- Two of these carry a control box behind a wearer's pack frame; four are needed a year.
- Datum: the axis of the frame's lower bar, 19 mm in diameter and horizontal. x is forward, z up.
- A separate cap, 20 mm wide and 44 mm high, closes on the bar from the front. Its two M4 screws stand 15 mm above and below the axis.
- The box's back is an upright plane at x = -25, and its underside is at z = 6. It is 55.4 mm deep with its lid.
- Two 3 mm self-cutting screws come from inside the box, at z = 32 and 50, and reach about 10 mm past its back.
- Load: allow 1 kg for the full box, shared by two clamps, with the jolts of walking.

The box should rest on something, so that its screws only keep it from tipping. The clamp therefore has a shelf under the box and a leg up its back. The shelf is 62 mm long, a little more than the box's depth, and 13 mm thick. With 5 N at 28 mm it sees 5 × 28 / (20 × 13² / 6) = 0.25 MPa, so jolts don't trouble it.

The leg is 12 mm thick, enough for the screws' 10 mm, with 2.4 mm pilot holes. The seat is half round and ends 0.5 mm before the bar's middle, so the cap can pull tight. Two M4 inserts take its screws.

It is one profile, 20 mm wide, printed flat in PETG. The beads then follow the profile from shelf to bar, and the load doesn't pull the layers apart. The seat stands upright and prints round.

The model, in CadQuery:

```python
"""Foot clamp. Carries the control box on the frame's lower bar.
The brief's datum, the bar's axis, lies here at x = -140, z = -255."""

import cadquery as cq

PILOT = 2.4
INSERT_D = 5
INSERT_HOLE = 10
FRAME_X = -140
BAR_D = 19
FOOT_BAR = -255
BRACKET_T = 20
CLAMP_SLIT = 1
CLAMP_SPAN = 30
CLAMP_L = 44
FOOT_REAR = -227
FOOT_T = 13
FOOT_LEG = 12
FOOT_SCREWS_Z = (-205, -223)
BOX_X = -165
BOX_FOOT = -249


def bar_seat(body, z):
    """Half a clamp round a bar of the pack frame, with two inserts."""
    bar = cq.Workplane("XZ", origin=(FRAME_X, 0, z)).circle(BAR_D / 2).extrude(BRACKET_T, both=True)
    return (
        body.cut(bar)
        .copyWorkplane(cq.Workplane("YZ", origin=(FRAME_X - CLAMP_SLIT / 2, 0, z)))
        .pushPoints([(0, s * CLAMP_SPAN / 2) for s in (-1, 1)])
        .hole(INSERT_D, INSERT_HOLE)
    )


front, low, high = FRAME_X - CLAMP_SLIT / 2, FOOT_BAR - CLAMP_L / 2, FOOT_BAR + CLAMP_L / 2
top = max(FOOT_SCREWS_Z) + 8
part = (
    cq.Workplane("XZ")
    .polyline([
        (FOOT_REAR, BOX_FOOT), (FOOT_REAR, BOX_FOOT - FOOT_T), (BOX_X - 15, BOX_FOOT - FOOT_T), (BOX_X, low), (front, low),
        (front, high), (BOX_X + FOOT_LEG, high + 12), (BOX_X + FOOT_LEG, top), (BOX_X, top), (BOX_X, BOX_FOOT),
    ])
    .close()
    .extrude(BRACKET_T / 2, both=True)
)
part = bar_seat(part, FOOT_BAR)
part = (
    part.copyWorkplane(cq.Workplane("ZY", origin=(BOX_X, 0, 0)))
    .pushPoints([(z, 0) for z in FOOT_SCREWS_Z])
    .hole(PILOT, FOOT_LEG)
)

result = part
```
